- Keeps dust and hose water out under the lid of an electrical box, which is opened for service.
- Lid: flat 2 mm steel sheet, 277 × 348 mm, corners of 5 mm.
- Box rim, from the lid's centre: along both 277 mm sides a folded lip runs from 150 to 174 mm out. Across both ends there is only the 2 mm edge of the wall, flush with the lid's end.
- Six M5 screws: at 0 and ±118 mm along each lip, 163 mm from the centre. None across the ends.
- The closed gap is 2 mm. Boards and wiring need the middle open.
- Needed: 500 a year.

The ends are the hard place: the lid spans 326 mm between screws there and presses on a bare sheet edge. Solid rubber would lift a 2 mm lid between its screws. Soft foam, 3 mm thick and squeezed to 2 mm, follows the bow and lets the edge sink in.

The gasket takes the lid's full outline, so its edges can be set flush with the lid's. Its opening is 257 × 290 mm. That leaves bands 29 mm wide on the lips, enough for the 5.5 mm screw holes, and 10 mm across the ends, where the wall's edge bears on the outermost 2 mm.

These two end strips are 290 mm long and no screw passes through them. Laid loose, one that strays 2 mm inward misses the wall and lets water in. So the foam has a self-adhesive upper face and is stuck to the clean underside of the lid, against a straight edge, flush with the lid's ends within 0.5 mm. The lid can shift another 0.25 mm on its screws, which leaves at least 1.25 mm of the wall's edge on foam. The gasket comes off with the lid at service and keeps its place.

It is die-cut from sheet in one piece, so there are no corner joints to leak. No solid stop sets the squeeze, so the screws must be tightened evenly, and only until the gap is 2 mm; tightened hard, they crush the foam.

The part in FreeCAD (millimetres):

```python
"""Lid gasket."""

import FreeCAD as App
import Part
from FreeCAD import Vector

CLEARANCE = {3: 3.4, 4: 4.5, 5: 5.5, 6: 6.6, 8: 9, 10: 11, 12: 13.5, 16: 17.5, 24: 26}


def grid(dx, dy):
    return [(x * dx / 2, y * dy / 2) for x in ((-1, 1) if dx else (0,)) for y in ((-1, 1) if dy else (0,))]


FOAM = 3  # as cut; the upper face is self-adhesive and sticks to the lid
BOX_LENGTH = 277
BOX_WIDTH = 300
BOX_LIP = 24
LID_SIZE, LID_SCREWS = (BOX_LENGTH, BOX_WIDTH + 2 * BOX_LIP), grid(236, 326) + grid(0, 326)


def oblong(length, width, height, radius):
    box = Part.makeBox(length, width, height, Vector(-length / 2, -width / 2, 0))
    upright = [e for e in box.Edges if e.BoundBox.ZLength > height / 2]
    return box.makeFillet(radius, upright)


opening = oblong(BOX_LENGTH - 20, BOX_WIDTH - 10, FOAM, 5)
holes = [Part.makeCylinder(CLEARANCE[5] / 2, FOAM, Vector(x, y, 0)) for x, y in LID_SCREWS]

result = oblong(*LID_SIZE, FOAM, 5).cut([opening] + holes)
Part.show(result)
```
